A motor sits in the open neck of a gearbox, and this part keeps it pushed home with about 15 N. It must go on and off by hand, without tools. 80,000 a year.

Datum: the motor's axis at its front face, x toward its back. The neck is 17.3 mm across its two flats and ends at x = 11.2. On each flat stands a hook 5.4 mm wide. Its post starts at x = 5.5 and its foot ends at 9, its tip points forward to 4.4, and there is 1.15 mm under it.

The motor is 15.1 mm across flats and ends at x = 25, with its edges rounded by 2.5 mm. On its back is a round boss, 9.8 mm across and 2 mm high. One flat has a bar 2 mm high and 2.4 mm long at x = 21.3, and two solder tags there reach 7.6 mm to either side; their ends must stay free for soldering. Another motor's back is 22 mm away. Once the band is on, the gearbox is screwed to a steel bracket, which lies on the bar's side, 9.4 mm from the axis, and ends at x = 3.5.

A steady push that tolerates small length errors calls for something elastic, so this is a stretched band of TPU, 1 mm thick to slip under the hooks.

A ring with a 10.1 mm hole sits round the motor's boss and keeps the band centred. Two legs, 8.5 mm wide, run forward to eyes 12 mm wide, whose 6.1 mm windows drop over the hooks. The leg over the solder tags leaves more than 3 mm of each tag free.

With the bracket on and its edge at x = 3.5, the eye on the bar's side can't come off by hand. Taut, it ends at x = 3.55, only 0.05 mm from the bracket, and it must come 1.1 mm forward to leave its hook. A narrower eye is no cure: its front bar, 1.95 mm wide, would have to shrink to less than 0.9 mm. So the bracket's designer is asked to cut the edge back by 1.5 mm, to x = 2, for 7 mm to either side of the motor's axis. The eye then leaves its hook with 0.45 mm to spare, and the band keeps its shape. The same bracket also serves with the motor at its other edge, so both edges need the cut. Until the bracket has it, the band comes off only once the bracket is unscrewed.

Each leg is moulded 0.9 mm short over about 19.5 mm, a stretch of 4.6%. With a soft grade of about 20 MPa modulus, one leg pulls 20 x 8.5 x 0.046 = 8 N, so the two give about 15 N. That is the pull when new. TPU held stretched slackens, often by a third or more, which would leave about 10 N. So the pull has to be confirmed with the chosen grade, both new and after some weeks on the motor, and the legs moulded shorter if it is too low.

The leg on the bar's side is moulded with a bow over it. The bar stands 0.9 mm higher than the neck's flat, so the pull straightens the leg and lifts it about 0.3 mm off the neck's end. That does no harm, as the hook's tip still holds the eye. The mould needs a slide for each leg.

The part in OpenSCAD (millimetres):

```openscad
// Motor strap: a ring on the boss at the motor's back, and two legs with an eye for each hook.
// The motor's axis is X and its front face is at x = 25.5 here, not 0; the brush bar is on the -Z side.

$fn = 96;
eps = 0.01;

BOX_W = 18.8;
BOX_TAIL = 25.5;
NECK_END = 36.7;
NECK_FLATS = 17.3;
HOOK_POST = 31;
MOTOR_FLATS = 15.1;
CAN_L = 20;
CAP_L = 5;
CAP_EDGE = 2.5;
CAP_BOSS_D = 9.8;
BRUSH_Z = 21.3;
BRUSH_BAR_W = 2.4;
BRUSH_BAR_H = 2;
STRAP_T = 1;
STRAP_W = 8.5;
STRAP_RING = 16.3;
STRAP_PLAY = 0.15;
EYE_START = 29.5;
EYE_END = 38.3;
EYE_W = 12;
EYE_R = 1;
WINDOW_END = 36.3;
WINDOW_W = 6.1;
STRAP_STRETCH = 0.9;  // each leg lies taut and is this much short, half at its hook and half at the cap; the two pull the motor home with about 15 N
STRAP_BACK = BOX_TAIL + CAN_L + CAP_L - STRAP_STRETCH / 2;

function polar(radius, angle) = radius * [cos(angle), sin(angle)];

module flatted_round(diameter, flats) {
    intersection() {
        circle(d = diameter);
        square([2 * diameter, flats], center = true);
    }
}

module rounded_rectangle(length, width, r) {
    offset(r = r)
        square([length - 2 * r, width - 2 * r], center = true);
}

// The strap's inside, seen along Y and grown by a thickness. It runs taut from each edge [x, z, radius] to the next:
// the neck's end, the brush bar, which bows the leg on its side, the two edges of the motor's back, and the neck's end again.
module strap_side(grow, start) {
    neck = NECK_FLATS / 2;
    bar = BRUSH_BAR_W / 2;
    bar_x = STRAP_BACK - CAP_L - CAN_L + BRUSH_Z;
    cap_x = STRAP_BACK - CAP_EDGE;
    cap_z = MOTOR_FLATS / 2 - CAP_EDGE;
    edges = [
        [start, -neck, 0],
        [NECK_END, -neck, 0],
        [bar_x, -MOTOR_FLATS / 2 - BRUSH_BAR_H + bar, bar],
        [cap_x, -cap_z, CAP_EDGE],
        [cap_x, cap_z, CAP_EDGE],
        [NECK_END, neck, 0],
        [start, neck, 0]
    ];
    last = len(edges) - 1;
    normals = [
        for (i = [0 : last - 1])
            let (a = edges[i], b = edges[i + 1], d = [b[0] - a[0], b[1] - a[1]])
            atan2(d[1], d[0]) - acos((a[2] - b[2]) / norm(d))
    ];
    polygon([
        for (i = [0 : last])
            let (
                centre = [edges[i][0], edges[i][1]],
                r = edges[i][2],
                before = normals[max(i - 1, 0)],
                after = normals[min(i, last - 1)],
                steps = max(1, ceil((after - before) * $fn / 360))
            )
            each r > 0
                ? [for (k = [0 : steps]) centre + polar(r + grow, before + (after - before) * k / steps)]
                : [centre + polar(grow / cos((after - before) / 2), (after + before) / 2)]
    ]);
}

module leg() {
    window_l = WINDOW_END - HOOK_POST - STRAP_STRETCH / 2;
    difference() {
        offset(r = -0.7 * EYE_R) offset(delta = 0.7 * EYE_R) union() {
            translate([(EYE_START + EYE_END) / 2, 0])
                rounded_rectangle(EYE_END - EYE_START, EYE_W, EYE_R);
            translate([STRAP_BACK, 0])
                square([2 * (STRAP_BACK - EYE_END) + 1, STRAP_W], center = true);
        }
        translate([WINDOW_END - window_l / 2, 0])
            rounded_rectangle(window_l, WINDOW_W, STRAP_T / 3);
    }
}

module strap() {
    difference() {
        union() {
            intersection() {
                rotate([90, 0, 0])
                    linear_extrude(EYE_W + 2 * eps, center = true)
                        difference() {
                            strap_side(STRAP_T, EYE_START);
                            strap_side(0, EYE_START - 1);
                        }
                linear_extrude(2 * BOX_W, center = true)
                    leg();
            }
            translate([STRAP_BACK, 0, 0])
                rotate([90, 0, 90])
                    linear_extrude(STRAP_T)
                        flatted_round(STRAP_RING, EYE_W);
        }
        translate([STRAP_BACK - eps, 0, 0])
            rotate([90, 0, 90])
                cylinder(r = CAP_BOSS_D / 2 + STRAP_PLAY, h = STRAP_T + 2 * eps);
    }
}

strap();
```
